Two wire ropes run over a sheave and balance a 32.5 kg ram. The sheave turns on two ball bearings, 12 × 28 × 8 mm, whose inner rings measure 17.1 mm across. Give it an axle.

Taking the sheave's middle as zero: the sheave is 36 mm wide, with the bearings flush in its two ends. Two cheek plates stand at ±21 mm, each 12.7 mm thick, with a plain 5.5 mm hole on the axis for an M5 screw from outside. Loose rings 3 mm wide fill the space between bearings and cheeks. The ropes turn through 90°, so they pull with about 450 N, and with twice that in a sudden stop. The cheeks are fitted last, with sheave and bearings already on the axle. Two per machine, 50 a year.

The axle doesn't turn. It only has to hold two inner rings apart and be clamped between the cheeks. I turn it from C45, 42 mm long, so it just fills the space between them.

The seats are 12.01 mm, a light press in the bearings, with 0.5 mm chamfers to start them. Between them a 16 mm collar runs from −10 to +10 mm and sets the rings' spacing. It stays below the ring's 17.1 mm, so it cannot touch anything that turns.

Both ends are tapped M5, 12 mm deep. The screws pull the cheeks against the end faces, and friction carries the load, so the cheeks need no fitted bores.

With 450 N at each end in a sudden stop and a 7 mm arm, bending is about 20 MPa.

CAD program (build123d, mm):

```python
"""Sheave axle."""

from functools import cache
from build123d import *

PITCH = {3: 0.5, 4: 0.7, 5: 0.8, 6: 1, 8: 1.25, 10: 1.5, 12: 1.75, 16: 2}
TAP_DRILL = {3: 2.5, 4: 3.3, 5: 4.2, 6: 5, 8: 6.8, 10: 8.5, 12: 10.2, 16: 14}
LEAD_IN = 0.5
PRESS = 0.01  # interference of a bearing's rings
SHEAVE_WIDTH = 36
AXLE_D, AXLE_COLLAR, AXLE_LENGTH, SHEAVE_BEARING = 12, 16, 42, (28, 8, 17.1)  # 6001 bearings
DOWN = Rot(180, 0, 0)
CUT = Mode.SUBTRACT


def outline(points, radius=0):
    with BuildSketch() as sketch:
        Polygon(*points, align=None)
        if radius:
            fillet(sketch.vertices(), radius)
    return sketch.sketch


def spin(points, mode=Mode.ADD):
    """Revolves a profile of (radius, z) about z."""
    revolve(Plane.XZ * outline(points), Axis.Z, mode=mode)


def tap(places, m, depth):
    """Blind tapped holes, with the tap drill's run-out and point."""
    r, end = TAP_DRILL[m] / 2, depth + 3 * PITCH[m]
    with BuildPart() as hole:
        spin([(0, 0), (m / 2, 0), (m / 2, -depth), (r, -depth), (r, -end), (0, -end - 0.6 * r)])
    with Locations(*places):
        add(hole.part, mode=CUT)


@cache
def make_sheave_axle():
    end, shoulder, r = AXLE_LENGTH / 2, SHEAVE_WIDTH / 2 - SHEAVE_BEARING[1], (AXLE_D + PRESS) / 2
    half = [(r - LEAD_IN, end), (r, end - LEAD_IN), (r, shoulder), (AXLE_COLLAR / 2, shoulder)]
    with BuildPart() as part:
        spin([(0, end), *half, *[(r, -z) for r, z in reversed(half)], (0, -end)])
        tap([Pos(0, 0, end), Pos(0, 0, -end) * DOWN], 5, 12)
    return part.part


result = make_sheave_axle()
```
